If the limit switch of a vertical slide fails, something soft must stop the ball nut before it hits the bearing block. The 4 kg head may arrive at 200 mm/s. The nut is 24 mm in diameter and runs on a 12 mm screw; the block's flat face is 30 mm wide and has a 16 mm hole round the screw. At the end of the normal stroke 13 mm remain between nut and face, and the switch trips 1.5 mm further on. The head's two arms pass through slots 138 mm long in a metal cover that does not rise and fall with them, and meet the slots' ends 4 mm past the stroke. At the bottom of the stroke the needles stand 0.15 mm above the table. Grease from the screw gets everywhere. Both ends of the slide need one, so 240 a year.

Grease rules out natural rubber, so I use NBR. A flat ring can be cut from sheet without a mould.

It is 24 mm outside, the same as the nut, so all of it is squeezed. The hole is 14 mm, 1 mm clear of the screw all round. That is smaller than the block's own hole, but a band 4 mm wide still lies on the face to be bonded.

Of the 13 mm available I fill 10. The nut then touches 3 mm past its stroke, and the switch has tripped 1.5 mm before. The head brings ½ x 4 x 0.2² = 0.08 J, which 2 mm of squeeze absorbs at a mean of 40 N. The turning screw and motor bring several times that, which is why I fill most of the gap with rubber.

With slots of 138 mm the rubber cannot do this work: after 1 mm of squeeze the arms strike the cover, metal on metal. I therefore ask the cover's designer to lengthen the slots to 150 mm, 6 mm at each end. The arms are then free for 10 mm past the stroke, which leaves 7 mm for squeeze at the upper end. Below it is 6 mm, because the four screw heads on the nut's flange stand 4 mm out and meet the block 9 mm past the stroke. At the lower end the needles hit the table before the switch or the buffer acts, so there the buffer guards the bearing block but not the needles.

The part in OpenSCAD (millimetres):

```openscad
// Z buffer.

$fn = 96;

screw_d = 12;
nut_d = 24;
BUFFER_T = 10;

eps = 0.01;

difference() {
    cylinder(d = nut_d, h = BUFFER_T);
    translate([0, 0, -eps])
        cylinder(r = screw_d / 2 + 1, h = BUFFER_T + 2 * eps);
}
```
